- Job: join a boom's cross rail to the front plate of a truck.
- Datum: the truck's centre line and the ground.
- The truck's plate is 840 wide and reaches from 480 to 980 up. It has M24 threads at x = ±365, at heights 540 and 810.
- Two upright steel cheeks, 20 thick and centred at x = ±240, meet the front face from 480 to 980. At 980 they pass over the top edge and hook down behind the truck's plate, so that edge must not stand higher.
- A level gusset meets it on each side at height 875, from x = 250 to 400.
- Two levelling feet join its lower edge, which must lie 360 up.
- At full reach one cheek brings 57 kN downward.
- The truck's front axle is near its limit, so mass counts.
- Outdoors; five a year.

Cheeks, gussets and feet are welded on, so the plate is S355, laser-cut and painted with the whole weldment. It matches the truck's plate in width, 840, and runs from 360 to 980, where the cheeks' hooks pass over it.

The bolts are the check on the thickness. If two of them carry one cheek's 57 kN in bearing, 28,500 / (24 × 15) = 79 MPa in a 15 mm plate. The holes are 26, which leaves 2 mm for lining up a heavy rail with the threads.

The force passes outward from each cheek to its bolts, so the middle does little. A window of 420 × 500 with 40 mm corners removes about 25 kg. Its sides stop 20 mm inside the cheeks' inner faces, so each cheek still has plate on both sides for its welds, and rims of 60 stay above and below to tie the halves together.

The model, in CadQuery:

```python
"""Mount plate. x runs from the truck's centre line, y up from the ground, and z forward from the truck's plate."""

import cadquery as cq

PLATE_TOP = 980
PLATE_W = 840
PLATE_BOLTS = [(x, z) for x in (-365, 365) for z in (540, 810)]
POST_T = 20
CHEEK_X = 240
MOUNT_T = 15
MOUNT_FOOT = 360
MOUNT_RIM = 60


def panel(x0, x1, y0, y1, t, r):
    """A plate t thick on the XY plane, its corners rounded by r."""
    return (
        cq.Workplane("XY", origin=(x0, y0, 0))
        .box(x1 - x0, y1 - y0, t, centered=False)
        .edges("|Z")
        .fillet(r)
    )


def make_mount_plate():  # fits the DIN 76060 front plate
    window = panel(POST_T * 1.5 - CHEEK_X, CHEEK_X - POST_T * 1.5, MOUNT_FOOT + MOUNT_RIM, PLATE_TOP - MOUNT_RIM, MOUNT_T, 40)
    return (
        panel(-PLATE_W / 2, PLATE_W / 2, MOUNT_FOOT, PLATE_TOP, MOUNT_T, 10)
        .cut(window)
        .faces(">Z")
        .workplane(origin=(0, 0, MOUNT_T))
        .pushPoints(PLATE_BOLTS)
        .hole(26)
    )


result = make_mount_plate()
```
